- Bracket for one leg of a folding footrest under a motion seat.
- Datum: the leg's pivot bolt. x runs to the rear, y up.
- It is welded flat on the inner flank of a seat rail. The rail starts at x = −30 mm and covers y = 36 to 66 mm.
- The leg is a 25 mm tube that lies against the bracket's other face. An M6 bolt holds it at the pivot and a second M6 bolt 50 mm along the leg.
- Folded, the leg points straight to the rear. In use it points forward and down, 125° from there.
- A crossing frame bar begins at x = 115 mm.
- Load: 150 N from a braced foot, square to the leg, 330 mm from the pivot.
- Dry room. Two a year, one left and one right.

Three 6.6 mm holes do the work: the pivot, the lock for folded at (50, 0), and the lock for riding at (−28.7, −41). The foot's moment is 150 N × 0.33 m = 50 N m, so the lock bolt carries 50 / 0.05 = 1 kN. On 5 mm plate that is 1,000 / (5 × 6) = 33 MPa of bearing pressure.

The outline wraps the three holes, with 11 mm from each lock hole's centre to the nearest straight edge. It then rises 25 mm up the rail's flank and stops 5 mm below its top, which leaves a ledge for the weld. Corners are rounded to 8 mm, since feet and hands come near.

The piece is flat S355 cut by laser, so the same one serves left and right.

CAD program (CadQuery, mm):

```python
"""Footrest lug."""

import math
import cadquery as cq


def sin(degrees):
    return math.sin(math.radians(degrees))


def cos(degrees):
    return math.cos(math.radians(degrees))


LIGHT_TUBE = (20, 30, 2, 3)
CRADLE_TUBE = (40, 20, 4, 5)
CRADLE_T = CRADLE_TUBE[1]
BAR_Z = -360
RAIL_TUBE = LIGHT_TUBE
RAIL_BOTTOM = BAR_Z + CRADLE_T / 2
RAIL_TOP = RAIL_BOTTOM + RAIL_TUBE[1]
REST_PIVOT, REST_LOCK, REST_RIDING, REST_LUG_T, REST_LUG_R = (-135, -386), 50, 125, 5, 11
CLEAR = {3: 3.4, 4: 4.5, 6: 6.6, 8: 9, 12: 13}  # clearance holes, ISO 273
REST_HOLES = [(0, 0), (REST_LOCK, 0), (REST_LOCK * cos(REST_RIDING), -REST_LOCK * sin(REST_RIDING))]  # pivot, folded, riding

top, (rx, ry), r = RAIL_TOP - 5 - REST_PIVOT[1], REST_HOLES[2], REST_LUG_R
lug = (
    cq.Workplane("XY")
    .polyline([(rx - r, ry - r), (rx + r, ry - r), (REST_LOCK + r, -r), (REST_LOCK + r, top), (rx + r, top), (rx - r, 0)])
    .close()
    .extrude(REST_LUG_T)
    .edges("|Z")
    .fillet(8)
    .faces(">Z")
    .workplane(origin=(0, 0, 0))
    .pushPoints(REST_HOLES)
    .hole(CLEAR[6])
)

result = lug
```
